Please design the double-acting piston of a miniature gripper, 2,000 a year. Datum: rod axis; x along the bore's longer side.

It runs in a polished oval bore: x -5 to 6, y ±5, with a round end of 5 mm radius at +x and corners of 3.5 mm radius at -x. Between the bore's floor and the 6 mm stop boss on the cover there is 5.2 mm of height, of which 2 mm must remain as stroke. The floor has a central sump, 5.4 mm wide and 2.4 deep. Closing air enters at the floor's edge.

The rod comes from above and is guided elsewhere; it may stand 0.1 mm off centre. Its end is 3.985 mm in diameter, with two flats 3.2 mm apart over the last 1.3 mm, facing ±x, and an M2 thread that begins 1.6 mm in. An M2 x 6 socket screw and a bonded seal, 5 x 0.8 mm, are available. Pressure is up to 8 bar on either side, with light grease.

Height is the scarce thing: 5.2 mm less the stroke leaves 3.2 mm for seal, socket and stop. Aluminium 6061-T6 keeps the moving mass low, and since the rod does the guiding, the piston needs no bearing surface. It has 0.15 mm of play a side, so even 0.1 mm off centre it never touches the bore.

One set-up mills the oval, the seal groove and the rod's socket, which keeps them true to each other. The groove is 1.25 mm deep from the bore wall and 1.8 wide, for a 1.5 mm O-ring.

The socket is 1.8 mm deep, round at its mouth and flat-sided below, so it centres the rod and clocks the oval. Under it a 0.8 mm web is clamped by the screw. When closing at 8 bar the rod's end, about 12 mm round, presses on it with at most 75 N, a shear of 75/(12 x 0.8) = 8 MPa.

A 7 mm boss is the lower stop. A groove across it lets air in behind.

The part in CadQuery (millimetres):

```python
"""Piston."""

import cadquery as cq

BREAK = 0.2  # broken edges and the mouths of holes
LEAD_IN = 0.3
M2_CLEAR = 2.2
PISTON_GLAND = 1.25
PISTON_GLAND_W = 1.8
BORE_L = 11
BORE_W = 10
BORE_BLUNT, BORE_CORNER = -5, 3.5  # the oval is blunt toward the ports, which need a 5 mm wall; its centroid is 0.3 off the rod
BORE_ARC_X = BORE_BLUNT + BORE_L - BORE_W / 2  # centre of its round end
PISTON_PLAY = 0.15  # a side: the rod carries the piston, which is off centre by 0.1 at worst and never touches the bore
PISTON_DISC, PISTON_BOSS_H, PISTON_BOSS_D = 3, 0.2, 7  # the boss is the lower travel stop
PISTON_VENT_W = 2.5  # a groove across the boss lets the air in behind it
PISTON_H = PISTON_DISC + PISTON_BOSS_H
SOCKET_DEPTH, SOCKET_R, SOCKET_PLAY = 1.8, 0.8, 0.01  # pilots the rod's end, and clocks the oval on its two flats
PISTON_SEAT_D, PISTON_WEB = 5.2, 0.8
PISTON_SCREW_SEAT = PISTON_H - SOCKET_DEPTH - PISTON_WEB
ROD_D = 4
ROD_AF, ROD_FLATS = 3.2, 1.3  # two flats in the piston's socket; they run out in ramps, which spare the rod's O-ring


def oval(z, grow=0.0):
    """The bore's outline at height z, larger by grow all round."""
    blunt, half, corner = BORE_BLUNT - grow, BORE_W / 2 + grow, BORE_CORNER + grow
    return (
        cq.Workplane("XY", origin=(0, 0, z))
        .moveTo(BORE_ARC_X, -half)
        .threePointArc((BORE_ARC_X + half, 0), (BORE_ARC_X, half))
        .lineTo(blunt + corner, half)
        .tangentArcPoint((blunt, half - corner), relative=False)
        .lineTo(blunt, corner - half)
        .tangentArcPoint((blunt + corner, -half), relative=False)
        .close()
    )


disc = oval(PISTON_BOSS_H, -PISTON_PLAY).extrude(PISTON_DISC).faces("|Z").edges().chamfer(BREAK)

gland_z = PISTON_H - PISTON_DISC / 2 - PISTON_GLAND_W / 2
gland = oval(gland_z).extrude(PISTON_GLAND_W).cut(oval(gland_z, -PISTON_GLAND).extrude(PISTON_GLAND_W))

vent = cq.Workplane("XY").box(
    PISTON_BOSS_D + PISTON_VENT_W, PISTON_VENT_W, PISTON_BOSS_H, centered=(True, True, False)
)
boss = cq.Workplane("XY").circle(PISTON_BOSS_D / 2).extrude(PISTON_BOSS_H).cut(vent)

piston = disc.cut(gland).union(boss)

# socket for the rod's end: round at its mouth, with two flats below
top = cq.Workplane("XY", origin=(0, 0, PISTON_H))
socket = cq.Sketch().rect(ROD_AF + 2 * SOCKET_PLAY, ROD_D + SOCKET_PLAY).vertices().fillet(SOCKET_R)
piston = (
    piston.copyWorkplane(top)
    .hole(ROD_D + SOCKET_PLAY, SOCKET_DEPTH - ROD_FLATS)
    .edges(cq.selectors.NearestToPointSelector((0, 0, PISTON_H)))
    .chamfer(LEAD_IN - SOCKET_PLAY / 2)
    .copyWorkplane(top)
    .placeSketch(socket)
    .cutBlind(-SOCKET_DEPTH)
)

# the screw's hole and seat, from below
piston = piston.copyWorkplane(cq.Workplane("YX")).cboreHole(M2_CLEAR, PISTON_SEAT_D, PISTON_SCREW_SEAT)

result = piston
```
